Three planets of 27 teeth, module 0.6, 20° pressure angle, roll on a 27 mm circle inside this fixed ring gear of a robot joint, which holds 24 Nm at peak in grease. Counted from the joint's front face, the planets lie at 10 to 18.5 mm; a 64 mm housing in front has a 49 mm bore and ends at 14.8 mm, another behind has a 51 mm bore and starts at 16.2 mm, both bores have a 0.7 mm bevel at these ends, and both housings must be centred on the teeth; a further ring gear begins at 18.5 mm. Eight M2.5 screws on a 59 mm circle and two 2.5 mm dowels on a 57 mm circle (22.5° and 157.5° from a screw) run from one housing to the other. The shop makes 1,500 a year and can neither nitride nor grind tooth flanks.

The planets' circle fixes the teeth: 27 / 0.6 + 27 = 72. Each mesh carries 24 / 3 / 0.0216 = 370 N, which calls for steel. I take 42CrMo4, bought quenched and tempered to 300 HB, then turned and broached. Nitriding is out, and induction would harden teeth under 1 mm thick right through and warp the ring. Over 8 mm of face the flanks see 630 MPa at peak, and this steel stands about 750 MPa. They stay as broached; each tooth is 0.02 mm thin to leave room for the planets, which warp a little in their own quench.

The ring itself centres the housings. Its pilots, 48.98 and 50.98 mm, are ground and stand on both sides of a 1.4 mm flange that the screws clamp. Bevels of 0.5 mm ease the corners under the flange. The dowels go through radial slots, 2.53 × 3 mm, so they fix the angle and cannot push the pilots off centre.

The bore is 42.2 mm, which cuts 0.1 mm off the tooth height and keeps the tips clear of the planets' root fillets. The ring ends at 18.25 mm, 0.25 mm short of the next one.

The model, in CadQuery:

```python
"""Output ring gear. Its flange is clamped and dowelled between the housings, and its two pilots centre them."""

from math import acos, cos, degrees, hypot, pi, radians, sin, tan
import cadquery as cq

SLIP = 0.03
PILOT = 0.02  # the output ring gear's ground pilots, which centre the housings
LEAD = 0.3  # lead-in chamfer
EDGE = 0.2  # broken edge
SHELL_D = 64
GEAR_HOUSING_END = 14.8
MOTOR_HOUSING_Z = 16.2
NOTCHES = 8
TIE_PCD = 59
TIE_HOLE = 2.7
DOWEL_D = 2.5
DOWEL_PCD = 57
DOWEL_ANGLES = (22.5, 157.5)
DOWEL_SLOT_L = 3
XR_OUTER_SHOULDER = 49
LOBE_ANGLE = 7
PRESSURE_ANGLE = 20
M2 = 0.6
RING2 = 72
THINNING = 0.02
RING_TIP_CUT = 0.1  # off the ring gears' addendum, so that their tips stay clear of the planets' root fillets
STAGE2_Z, STAGE2_W = 10, 8.5
STAGE2_END = STAGE2_Z + STAGE2_W
GEAR_BORE = 51
PILOT_ROOT = 0.5  # eases the corners under the output ring's flange


def polar(d, angle):
    return (d / 2 * cos(radians(angle)), d / 2 * sin(radians(angle)))


def spaced(count, first=0):
    return [first + 360 * k / count for k in range(count)]


def pattern(pcd, angles):
    return [polar(pcd, a) for a in angles]


TIE_AT = pattern(TIE_PCD, spaced(NOTCHES))


def corners(outline):
    """The (radius, z) corners of a turned outline, with its chamfers."""
    points, out = [(row[0] / 2, row[1]) for row in outline], []
    for k, (row, (r, z)) in enumerate(zip(outline, points)):
        if len(row) == 2:
            out.append((r, z))
            continue
        for r1, z1 in (points[k - 1], points[(k + 1) % len(points)]):
            share = row[2] / hypot(r1 - r, z1 - z)
            out.append((r + (r1 - r) * share, z + (z1 - z) * share))
    return out


def ring_teeth(module, teeth, root, z0, z1, first=0):
    """The toothed opening of a ring gear; each flank is the arc through three points of its involute."""
    alpha = radians(PRESSURE_ANGLE)
    base = module * teeth * cos(alpha)
    tip = module * (teeth + 2.5)
    at_base = (pi / 2 + THINNING / module) / teeth + tan(alpha) - alpha
    flank = [root + (tip - root) * share for share in (0, 0.45, 1)]
    half = [degrees(at_base - tan(acos(base / d)) + acos(base / d)) for d in flank]
    gear = cq.Workplane("XY", origin=(0, 0, z0)).moveTo(*polar(root, first - half[0]))
    for a in spaced(teeth, first):
        gear = (
            gear.threePointArc(polar(flank[1], a - half[1]), polar(tip, a - half[2]))
            .threePointArc(polar(tip, a), polar(tip, a + half[2]))
            .threePointArc(polar(flank[1], a + half[1]), polar(root, a + half[0]))
            .threePointArc(polar(root, a + 180 / teeth), polar(root, a + 360 / teeth - half[0]))
        )
    return gear.close().extrude(z1 - z0)


def dowel_slot(angle):
    """Its flanks clock the piece and back up the screws' friction; its length leaves the centring to the pilot."""
    return (
        cq.Workplane("XY", origin=(0, 0, GEAR_HOUSING_END))
        .pushPoints([polar(DOWEL_PCD, angle)])
        .slot2D(DOWEL_SLOT_L, DOWEL_D + SLIP, angle)
        .extrude(MOTOR_HOUSING_Z - GEAR_HOUSING_END)
    )


RING2_BORE = M2 * (RING2 - 2) + 2 * RING_TIP_CUT
RING2_END = STAGE2_END - 0.25  # clear of the next ring gear
OUTPUT_RING = [(RING2_BORE, STAGE2_Z, LEAD), (XR_OUTER_SHOULDER - PILOT, STAGE2_Z, LEAD), (XR_OUTER_SHOULDER - PILOT, GEAR_HOUSING_END, PILOT_ROOT),
               (SHELL_D, GEAR_HOUSING_END, 0.1), (SHELL_D, MOTOR_HOUSING_Z, 0.1), (GEAR_BORE - PILOT, MOTOR_HOUSING_Z, PILOT_ROOT),
               (GEAR_BORE - PILOT, RING2_END, LEAD), (RING2_BORE, RING2_END, LEAD)]

ring = cq.Workplane("XZ").polyline(corners(OUTPUT_RING)).close().revolve(360, (0, 0), (0, 1))

tie_holes = (
    cq.Workplane("XY", origin=(0, 0, GEAR_HOUSING_END))
    .pushPoints(TIE_AT)
    .circle(TIE_HOLE / 2)
    .extrude(MOTOR_HOUSING_Z - GEAR_HOUSING_END)
)
ring = ring.cut(tie_holes)
for angle in DOWEL_ANGLES:
    ring = ring.cut(dowel_slot(angle))

result = ring.cut(ring_teeth(M2, RING2, RING2_BORE - EDGE, STAGE2_Z, RING2_END, LOBE_ANGLE))
```
